The bowl hangs under a kerosene lantern, lets air in and is twisted by a wet hand with up to 2 N m to lock or free a separate fuel tank, which stands still inside it. Measured down from the lower edge of the lantern shell, which is 102 mm across and has this edge rounded with a 2.9 mm radius, a lug ring 96 mm across is soldered in with its underside at 5.7 mm, above a tank brim 77 mm across whose lower face is at 7 mm; the tank below is 63.2 mm across and ends at 49.5 mm, on a spring washer 2.2 mm high. About 100 cm³/s of air must enter from all sides at no more than 0.3 m/s, rain and spilt oil must get out, and 20,000 are made a year.

One drawn pressing in 0.5 mm mild steel can do all this. Its lower part is 65 mm across, which leaves 0.4 mm round the tank and suits the hand. Above, it widens past the tank's brim to a flat step, on which the lug ring is centred and soldered.

The air needs 333 mm². Eight slots of 19 x 2.4 mm give 360 mm², spaced evenly round the wall above the ring, so that a gust can leave on the far side. The rim is 102.5 mm inside and laps 3.3 mm over the shell with 0.25 mm of play, so it turns freely. It stands outside the shell, so rain that runs down the shell gets in behind it, and leaves by the slots, the drain and the hole in the floor.

The floor has a 33 mm hole, and a 2.5 mm drain in the shoulder lets out rain and oil. After drawing, the slots are pierced from the side and the drain square to the shoulder, 35° off the bowl's axis. Tinning comes before soldering and olive paint after.

The part in FreeCAD (millimetres):

```python
"""Fount bowl. Heights run up from its underside; the shell's lower edge is at 52.2."""

import FreeCAD as App
import Part
from FreeCAD import Vector
from math import atan2, copysign, cos, radians, sin

SHEET = 0.5
INNER, OUTER = 1, 1.5  # radii of a drawn corner
SHELL_R = 51
STEP_R = 49.5
BOWL_R = 32.5
BOWL_HOLE_R = 16.5
BOWL_STEP = 46
SKIRT_R = SHELL_R + 0.25 + SHEET
BOWL = [(BOWL_HOLE_R, 0), (BOWL_R, 0, 3), (BOWL_R, 29.5, 3), (41, 35.5, 22), (44.5, BOWL_STEP, 2), (STEP_R, BOWL_STEP, OUTER),
        (STEP_R, 51.5, INNER), (SKIRT_R, 52.5, OUTER), (SKIRT_R, 55.5)]
SLOTS, SLOT_L, SLOT_H, SLOT_CORNER, SLOT_Z = 8, 19, 2.4, 0.8, 49.5
DRAIN_D, DRAIN_AT, DRAIN_LEAN = 2.5, Vector(0, -34.5, 31), 35  # lets rain and spilt oil out of the bowl


def beside(point, heading, distance):
    """The point at a distance to the left of a heading."""
    return point[0] - distance * sin(heading), point[1] + distance * cos(heading)


def rounded(profile, t=0):
    """A profile moved t to its left: its start, three points for each corner arc, its end."""
    headings = [atan2(b[1] - a[1], b[0] - a[0]) for a, b in zip(profile, profile[1:])]
    points = [beside(profile[0], headings[0], t)]
    for corner, h1, h2 in zip(profile[1:-1], headings, headings[1:]):
        middle = (h1 + h2) / 2
        r = copysign(corner[2], h2 - h1)  # positive where the profile turns left
        centre = beside(corner, middle, r / cos((h2 - h1) / 2))
        points += [beside(centre, h, t - r) for h in (h1, middle, h2)]
    points.append(beside(profile[-1], headings[-1], t))
    return [Vector(x, 0, z) for x, z in points]


def follow(points):
    """Draws lines and corner arcs on from the first point."""
    curves = []
    for k in range(1, len(points) - 1, 3):
        curves.append(Part.LineSegment(points[k - 1], points[k]))
        curves.append(Part.Arc(points[k], points[k + 1], points[k + 2]))
    return curves + [Part.LineSegment(points[-2], points[-1])]


def section(profile, t=SHEET):
    """The cut through a sheet that follows a profile."""
    near, far = rounded(profile), rounded(profile, t)[::-1]
    curves = follow(near) + [Part.LineSegment(near[-1], far[0])]
    curves += follow(far) + [Part.LineSegment(far[-1], near[0])]
    return Part.Face(Part.Wire([c.toShape() for c in curves]))


def pressing(profile, t=SHEET):
    """A round drawn shell, before piercing."""
    return section(profile, t).revolve(Vector(0, 0, 0), Vector(0, 0, 1), 360)


bowl = pressing(BOWL)

slot = Part.makeBox(SKIRT_R, SLOT_L, SLOT_H, Vector(0, -SLOT_L / 2, SLOT_Z - SLOT_H / 2))
slot = slot.makeFillet(SLOT_CORNER, [e for e in slot.Edges if e.BoundBox.XLength > 1])
for k in range(SLOTS):
    bowl = bowl.cut(slot.rotated(Vector(0, 0, 0), Vector(0, 0, 1), (k + 0.5) * 360 / SLOTS))

lean = radians(DRAIN_LEAN)
axis = Vector(0, sin(lean), cos(lean))
drain = Part.makeCylinder(DRAIN_D / 2, DRAIN_D, DRAIN_AT - axis * (DRAIN_D / 2), axis)
bowl = bowl.cut(drain)

result = bowl
Part.show(result)
```
